- Joins the spine of a wearable suit to its belt plate, and carries the pivot for forward bending.
- Datum: the pivot's axis, level and across the body, at the mid-plane.
- Spine link: a flat arm on the wearer's left, inner face 14 from the mid-plane, with a 1 mm washer of 20 radius between.
- Pivot screw: 8 mm shoulder that enters 2.9, then M6.
- Stop: a 6 × 20 hardened dowel, 13 from the axis and 7.5° behind straight down; 7 of its length stand out.
- Belt plate: 6 thick, its rear face in the upright plane through the axis, top edge 41 below it. M5 clearance holes 51 and 71 below, screwed from the front.
- Load: 40 N m either way at the stop, and the spine's push downward.
- Sweat. Five a year.

The pivot face and the belt face stand at right angles, and the dowel needs a deep, square hole. So this is a block milled from 6061-T6 and anodised.

The upper part is 26 mm wide, which puts its left face 13 mm out, where the washer lies. It has a 20 mm radius to back the whole washer. The dowel is pressed 13 mm deep, since 40 N m at 13 mm put 3.1 kN on it. An 8 mm pilot takes the screw's shoulder, which keeps shear off the M6 thread.

Below, a 12 mm thick foot lies behind the belt plate, and a 6 mm ledge stands on the plate's top edge. The ledge takes the downward push, so the M5 screws don't. Tipped forward over that edge, the lower screw pulls with about 1.2 kN. The foot bends at no more than 40,000 / 504 = 79 MPa across a screw hole, well under the yield of 276.

The part in build123d (millimetres):

```python
"""Sacrum. Its ledge stands on the belt plate's edge."""

from build123d import *

BELOW = (Align.CENTER, Align.CENTER, Align.MAX)


def frame(origin, z=(0, 0, 1), x=(1, 0, 0)):
    return Location(Plane(origin, x_dir=x, z_dir=z))


FORWARD_BEND = (-35, 50)
PIVOT_D = 8
PIVOT_M = 6
BUSH_T = 1
LAP_T, THRUST_T, EYE_R, END_PLAY, LEAD_IN = 6, 1, 20, 0.1, 0.5
SHIM_T = 1
PIVOT_OVER = 6  # a shoulder is so much longer than its member is thick
PIVOT_SINK = PIVOT_OVER - THRUST_T - BUSH_T - SHIM_T - END_PLAY  # the shoulder is sunk in a pilot, which keeps the shear off the thread
STOP_D = 6
STOP_L = 20
STOP_R = 13
STOP_FIT = 0.03
STOP_SEAT, STOP_HOLE = STOP_D - STOP_FIT, STOP_L - THRUST_T - LAP_T  # the dowel is pressed to the hole's floor
SPINE_Y = 102
BEND_Z = 935
LOWER_LEG_X = 14
SACRUM_HALF, SACRUM_T, SACRUM_SCREWS = LOWER_LEG_X - THRUST_T, 12, (864, 884)
BELT_Z = 860
BELT_PLATE_T = 6
BELT_HALF = 185
BELT = ((46, (120, 14), 2 * BELT_HALF, (24, 72), 46), 70, 5, ())


def bore(places, diameter, depth, above=0):
    """Holes in the piece that is being built."""
    with Locations(*[place * Pos(0, 0, above) for place in places]):
        Cylinder(diameter / 2, depth + above, align=BELOW, mode=Mode.SUBTRACT)


def lead_in(places, diameter):
    """A chamfer at the mouths of holes."""
    with Locations(*places):
        Cone(diameter / 2 - LEAD_IN, diameter / 2 + LEAD_IN, 2 * LEAD_IN, align=BELOW, mode=Mode.SUBTRACT)


def stop_place(place, angle, reach=STOP_R):
    return place * Rot(0, 0, angle) * Pos(reach, 0, 0)


def swing(span, sense=1):
    """Where a dowel stands, and the slot that it needs, for a member that turns through a span about the screw."""
    middle, half = sense * sum(span) / 2, (span[1] - span[0]) / 2
    return middle, (-half, half)


BEND_PIVOT = frame((SACRUM_HALF, SPINE_Y, BEND_Z), (1, 0, 0), (0, 0, -1))
BEND_STOP, BEND_SLOT = swing(FORWARD_BEND)


def pilot(pivot):
    bore([pivot], PIVOT_D, PIVOT_SINK)
    lead_in([pivot], PIVOT_D)


def dowel_seat(pivot, stop, depth=STOP_HOLE, reach=STOP_R):
    bore([stop_place(pivot, stop, reach)], STOP_SEAT, depth)
    lead_in([stop_place(pivot, stop, reach)], STOP_SEAT)


def lap_seat(pivot, stop, depth):
    bore([pivot], PIVOT_M, depth)
    pilot(pivot)
    dowel_seat(pivot, stop)


SACRUM, SACRUM_LEDGE = Pos(0, SPINE_Y, BEND_Z), BELT_Z + BELT[1] / 2 - 1 - BEND_Z
SACRUM_TAPS = [frame((0, SPINE_Y, z), (0, -1, 0)) for z in SACRUM_SCREWS]

ledge, foot = SACRUM_LEDGE, SACRUM_SCREWS[0] - 12 - BEND_Z
with BuildPart() as sacrum:
    with BuildSketch(Plane.YZ):
        with BuildLine():
            ThreePointArc((-EYE_R, 0), (0, EYE_R), (EYE_R, 0))
            Polyline((EYE_R, 0), (EYE_R, -EYE_R), (SACRUM_T, ledge), (SACRUM_T, foot), (0, foot), (0, ledge), (-BELT_PLATE_T, ledge), (-EYE_R, -EYE_R), (-EYE_R, 0))
        make_face()
    extrude(amount=SACRUM_HALF, both=True)
    lap_seat(SACRUM.inverse() * BEND_PIVOT, BEND_STOP, 2 * SACRUM_HALF)
    bore([SACRUM.inverse() * place for place in SACRUM_TAPS], 5, SACRUM_T)

result = sacrum.part
```
